Six flat servos lie in pockets in an aircraft's wings, canards and fins, and each pocket needs a lid, so 18 a year. The servo's case is 30 x 35 mm, and its flat outer face is free to carry the lid. Three 7 mm wide lugs stick out of the two 30 mm sides and end in half rounds, with screws 22 mm from the case's middle, measured along its 35 mm length. Across it, two lie 9.5 mm to one side of the middle, one at each end, and the third 9.5 mm to the other. The pocket follows this outline with 0.2 mm to spare, and the screw heads lie well below the case's face. In wings and canards, left and right pockets are mirror images. Air at 30 m/s pulls with less than 1 N. The lid has to come off for a servo change.

With under 1 N on it and a flat face to rest on, the lid can be a plain sheet. I cut it by laser from 1 mm ABS and stick it to the servo's case with double-sided foam tape. It peels off for a change and needs no screws in a thin surface.

Its outline is that of the case with its three lugs, so it also shuts the wells over the screws. A plain 30 x 35 mm rectangle would leave those open to the air stream. The pocket's own 0.2 mm of room all round lets it drop in.

The sheet is the same on both faces, so turned over it fits the mirrored pockets, and one shape does for all six.

The model, in build123d:

```python
"""Servo cover. Sticks on the servo's case, and shuts its pocket and the wells of its screws."""

from build123d import *

LINK = 36
SERVO = (30, 35, 10)
SERVO_NOSE = 7.5
SERVO_LUGS = ((19, 22), (19, -22), (38, -22))
SERVO_LUG = 7
COVER_T = 1
SERVO_X = LINK + SERVO_NOSE - SERVO[0] / 2


def servo_outline(grow):
    """The case and its three lugs, about the case's middle."""
    with BuildSketch() as s:
        Rectangle(SERVO[0] + 2 * grow, SERVO[1] + 2 * grow)
        for x, y in SERVO_LUGS:
            with Locations((x - SERVO_X, y / 2)):
                SlotCenterToCenter(abs(y), SERVO_LUG + 2 * grow, rotation=90)
    return s.sketch


with BuildPart() as p:
    extrude(servo_outline(0), amount=COVER_T)

result = p.part
```
